A rewireable plug must hold any round cable from 8 to 17 mm against an 80 N pull, without cutting or changing parts. This piece grips the sheath when a nut is tightened.

From the foot, toward the cable:
- The plug's neck has a bore of 30.6 mm, widening slightly. A seal under the foot needs pressing by a ring wider than 26 mm; the seal itself stands 5.6 mm up inside, 26 mm across.
- Two opposite windows in the neck, 6 mm wide, run from 9.9 to 13.2 mm and can retain the piece.
- Eight splines, 1.6 mm wide, stand inward to 29.2 mm across. They lie midway between the 45° directions counted from the windows.
- The nut's cone narrows from 29.6 to 17.2 mm over 8.3 mm. It starts at 32.3 mm and advances 9.5 mm.
- It must reopen for rewiring. 100,000 a year.

Eight fingers on a ring can follow the whole cable range, and the nut's cone closes them evenly. Unfilled PA6 bends without cracking and moulds in one piece.

The fingers are 1.9 mm thick at the root and about 27 mm long from root to cone. Closing 4.6 mm on an 8 mm cable strains the roots by about 3 × 4.6 × 1.9/(2 × 27²) = 1.8 %, more with their curve, so some set is accepted.

Each finger has a jaw with three teeth stepped by 0.4 mm, which face the pull and still draw from the mould. Open, the jaws pass 17.2 mm. They are 2.4 mm wide and would touch only at 5.8 mm.

The foot ring presses the seal. Keyways under the slits take the splines, so the nut cannot twist the cable. Two barbs snap into the neck's windows. The piece is moulded open, so it springs back when released.

The model, in build123d:

```python
"""Collet."""

from math import radians, tan
from build123d import *

DRAFT = 0.6
PLAY, FIT = 0.3, 0.2
WALL = 2.4
NECK_R = 17.5
NECK_BORE_R = 15.3
CATCH_Z, CATCH_L, CATCH_W = 59.3, 3.3, 6
SHOULDER_Z = 47
SEAL_R = 14.5
SEAL_T = 3
SEAL_SQUEEZE = 0.6
COLLET_Z = SHOULDER_Z + SEAL_T - SEAL_SQUEEZE
COLLET_R, COLLET_BASE, COLLET_L = NECK_BORE_R - FIT, 3.5, 34
FINGERS = 8
FINGER_T = 1.9
FINGER_TIP_R = 12.1
KNEE = (14.8, 30.6)  # where the nut's cone bears, over the jaw
ROOT_GAP, TIP_GAP, SPLINE_W = 2, 5.2, 1.6
JAW_R, JAW_MOUTH_R, JAW_W, JAW_Z, JAW_HEEL = 8.6, 9.8, 2.4, 31.2, 21
JAW_TEETH, JAW_PITCH, JAW_STEP = 3, 1.2, 0.4
BARB_R, BARB_W, BARB_END = 16.1, CATCH_W - 2 * PLAY, CATCH_Z + CATCH_L - COLLET_Z - 0.1


def turned(*profile):
    with BuildPart() as body:
        with BuildSketch(Plane.XZ):
            Polygon(*profile, align=None)
        revolve(axis=Axis.Z)
    return body.part


def collet_form():
    with BuildPart() as body:
        add(turned((0, 0), (COLLET_R, 0), (COLLET_R + 0.15, BARB_END), KNEE, (FINGER_TIP_R, COLLET_L), (0, COLLET_L)))
        fillet(body.edges().filter_by(GeomType.CIRCLE).sort_by(Axis.Z)[-2], 1.5)
    return body.part


def collet_bore():
    inner, nose = COLLET_R - FINGER_T, FINGER_TIP_R - 1.2
    return turned((0, 0), (inner, 0), (inner - 0.2, BARB_END), (inner - 0.4, KNEE[1] - 0.6), (nose, COLLET_L - 1), (nose, COLLET_L), (0, COLLET_L))


def jaw():
    """A rib inside a finger; its teeth face the pull on the sheath, and are stepped so that they draw."""
    crests = [(JAW_R + k * JAW_STEP, JAW_Z - k * JAW_PITCH) for k in reversed(range(JAW_TEETH))]
    teeth = [point for r, z in crests for point in ((r + JAW_STEP, z - JAW_PITCH), (r, z - JAW_PITCH))]
    back, heel_w = COLLET_R - FINGER_T, JAW_W - 2 * (COLLET_L - JAW_HEEL) * tan(radians(DRAFT))
    with BuildPart() as body:
        add(turned((back, JAW_HEEL), *teeth, crests[-1], (JAW_MOUTH_R, COLLET_L), (FINGER_TIP_R - 0.5, COLLET_L), (back + 0.5, KNEE[1])))
        with BuildSketch(Plane.YZ):
            Polygon((-heel_w / 2, JAW_HEEL), (heel_w / 2, JAW_HEEL), (JAW_W / 2, COLLET_L), (-JAW_W / 2, COLLET_L), align=None)
        extrude(amount=COLLET_R, mode=Mode.INTERSECT)
    return body.part


def keyways():
    with BuildPart() as body:
        # One under each slit, for the neck's splines
        with BuildSketch():
            with PolarLocations(SEAL_R - 0.1, FINGERS, 180 / FINGERS):
                Rectangle(WALL, SPLINE_W + PLAY, align=(Align.MIN, Align.CENTER))
        extrude(amount=COLLET_BASE + 1, taper=DRAFT)
    return body.part


def finger_slit():
    with BuildPart() as body:
        with BuildSketch(Plane.YZ) as outline:
            Polygon((0, COLLET_BASE), (ROOT_GAP / 2, COLLET_BASE), (TIP_GAP / 2, COLLET_L), (0, COLLET_L), align=None)
            mirror(about=Plane.YZ)
            fillet(outline.vertices().group_by(Axis.Y)[0], 0.8)
        extrude(amount=NECK_R)
    return body.part


with BuildPart() as body:
    # A ring with eight fingers; each has a toothed jaw under the nut's cone
    add(collet_form())
    add(collet_bore(), mode=Mode.SUBTRACT)
    with PolarLocations(0, FINGERS, 180 / FINGERS):
        add(finger_slit(), mode=Mode.SUBTRACT)
    with PolarLocations(0, FINGERS):
        add(jaw())
    add(keyways(), mode=Mode.SUBTRACT)
    # Barbs on two of the fingers
    with BuildSketch(Plane.XZ):
        Polygon((COLLET_R - 0.5, BARB_END - CATCH_L), (BARB_R, BARB_END - 1), (BARB_R, BARB_END), (COLLET_R - 0.5, BARB_END), align=None)
        mirror(about=Plane.YZ)
    extrude(amount=BARB_W / 2, both=True)

result = body.part
```
